An undercounter refrigerator needs its cabinet closed above and behind. The cabinet is 606 wide and 534 deep from the front land to the back. Take dimensions from the centreline, the front land and the top surface.

- At the front, a magnetic gasket bears from 5 to 19.5 mm below the top. The side walls' front flanges start 26.2 below.
- The side walls have top flanges with 3.3 mm holes at ±248 and ±264, 36 back. Their rear flanges are 20 wide, with holes at ±292, 24, 324 and 624 down.
- The cabinet floor's rear flange has holes at ±100, 648 down. A machine niche, closed by its own cover, opens from 659 down.
- Insulating resin is poured in with the cabinet lying on its face. It must reach both side walls, outside a liner 515 wide, and air must escape. Stock 25 mm plugs are available.
- Kitchen and outdoor use; 3,000 a year.

Top and back can be one sheet, which saves the seam at the rear edge where water would stand. I cut it by laser from 0.8 mm ferritic stainless 430, because the gasket needs magnetic steel, and fold it twice. The front flange is 26 mm deep, enough for the gasket and just clear of the side flanges. The back drops 659 mm and ends where the niche opens. The long edges stay flat, since the side walls bring the flanges that they are riveted to.

Twelve 3.3 mm holes match the neighbours. With the cabinet on its face the back is uppermost, so the resin goes in there. Two 25 mm ports sit at ±266, 414 mm down. Most of each port lies outside the liner, so the resin falls straight down the side wall, and each clears the side's rear flange by 4.5 mm. Six 2 mm holes near the upper and lower ends of the back let the air out where it gathers last.

The model, in CadQuery:

```python
"""Top.

X is measured from the centreline, Y back from the face of the door panel, and Z up from the ground.
The front land is at Y = 55 and the top surface at Z = 864.
"""

import cadquery as cq

WIDTH, DEPTH, HEIGHT = 606, 589, 864
HALF = WIDTH / 2
PANEL_D, DOOR_D, GASKET_D = 19, 28, 8
DOOR_Y = PANEL_D + DOOR_D
FACE_Y = DOOR_Y + GASKET_D
SHELL_T = 0.8  # sides, top and floor
LAND = 26
PORT_D, BLEED_D = 25, 2
NICHE_Z = 205
RIVET_HOLE = 3.3
HOLE_DEPTH = 4
BEND_R = 2 * SHELL_T  # outside of the bends

# (x, y) on the top
TOP_RIVETS = [(x, 91) for x in (-264, -248, 248, 264)]
# (x, z) on the back
BACK_RIVETS = [(s * (HALF - 11), z) for s in (-1, 1) for z in (240, 540, 840)] + [(x, NICHE_Z + 11) for x in (-100, 100)]
CABINET_PORTS = [(s * 266, 450) for s in (-1, 1)]
CABINET_BLEEDS = [(x, z) for x in (-270, 0, 270) for z in (NICHE_Z + 30, HEIGHT - 15)]

# back, top and front land, folded from one sheet
top = (
    cq.Workplane("YZ")
    .moveTo(DEPTH, NICHE_Z)
    .lineTo(DEPTH, HEIGHT - BEND_R)
    .tangentArcPoint((-BEND_R, BEND_R))
    .lineTo(FACE_Y + BEND_R, HEIGHT)
    .tangentArcPoint((-BEND_R, -BEND_R))
    .lineTo(FACE_Y, HEIGHT - LAND)
    .lineTo(FACE_Y + SHELL_T, HEIGHT - LAND)
    .lineTo(FACE_Y + SHELL_T, HEIGHT - BEND_R)
    .tangentArcPoint((SHELL_T, SHELL_T))
    .lineTo(DEPTH - BEND_R, HEIGHT - SHELL_T)
    .tangentArcPoint((SHELL_T, -SHELL_T))
    .lineTo(DEPTH - SHELL_T, NICHE_Z)
    .close()
    .extrude(HALF, both=True)
)

top = (
    top.copyWorkplane(cq.Workplane("XY", origin=(0, 0, HEIGHT)))
    .pushPoints(TOP_RIVETS)
    .hole(RIVET_HOLE, HOLE_DEPTH)
)

back = cq.Workplane("XZ", origin=(0, DEPTH, 0))
for places, d in ((BACK_RIVETS, RIVET_HOLE), (CABINET_PORTS, PORT_D), (CABINET_BLEEDS, BLEED_D)):
    top = top.cut(back.pushPoints(places).circle(d / 2).extrude(HOLE_DEPTH, combine=False))

result = top
```
